Six rings in each turbomolecular pump, 1,200 a year, hold the fixed blades of the compression stages at their heights, and each is lowered over a finished aluminium rotor 400 mm across that needs 1.5 mm of running gap. With zero at the top face of the ring below, that ring is 413.8 mm across down to a ledge at -2.4 mm, a split blade ring of 0.8 mm sheet, also 413.8 mm across, lies on its face, and the next blade ring must lie at 14 mm, where the ring above reaches 2 mm down with a 414 mm bore. The casing round the stack has a 424 mm bore and clamps it with 60 kN; the rings work in high vacuum, are baked at 80 C, and should be light, because the pump must stay under 130 kg.

The ring has to pass over the rotor, pinch a thin sheet and set the next stage's height. Its bore is 403 mm, which gives the 1.5 mm gap, and its outside is 422 mm, 1 mm clear of the casing all round.

Underneath, a 414 mm recess takes the sheet's rim, and a skirt reaches 2 mm down over the ring below to centre on it. The skirt ends 0.4 mm above that ring's ledge. If it touched, the clamping force would bypass the sheet and leave it loose. Instead, the 60 kN passes through the flat faces at 60,000/6,400 = 9 N/mm². On top, a step 413.8 mm across and 2.4 mm high centres the next ring.

I turn it from 6061-T6 ring stock. It weighs 0.44 kg, where steel would weigh 1.3 kg, and it expands with the aluminium rotor during a bake, which keeps the gap.

The model, in build123d:

```python
"""Outlet spacer."""

from collections import namedtuple
from build123d import *

PLAY = 0.2
Stage = namedtuple("Stage", "blades angle height root_d thick corner drum_d vanes tilt room")
OUTLET = Stage(48, 20, 6, 260, 1.3, 2, 240, 64, 18, 5)
ROTOR_D = 400
GAP = 1.5
SPACER_BORE = ROTOR_D + 2 * GAP
SPACER_D = 422
RIM_D = 414
SHEET_T = 0.8
NEST = 2.4
SKIRT = 2


def rise(stage):
    return stage.room + stage.height + 2 * GAP


def turned(*corners, mode=Mode.ADD):
    """Revolves a half section; a corner is (diameter, z) or (diameter, z, chamfer)."""
    with BuildSketch(Plane.XZ) as half:
        Polygon([(d / 2, z) for d, z, *_ in corners], align=None)
        for d, z, size in (corner for corner in corners if len(corner) == 3):
            chamfer(half.vertices().sort_by_distance((d / 2, z, 0))[0], size)
    revolve(half.sketch, Axis.Z, mode=mode)


rim = SHEET_T
height = rise(OUTLET)

with BuildPart() as spacer:
    turned((RIM_D, -SKIRT), (SPACER_D, -SKIRT), (SPACER_D, height - NEST), (RIM_D - PLAY, height - NEST),
           (RIM_D - PLAY, height, 0.4), (SPACER_BORE, height), (SPACER_BORE, rim), (RIM_D, rim))

result = spacer.part
```
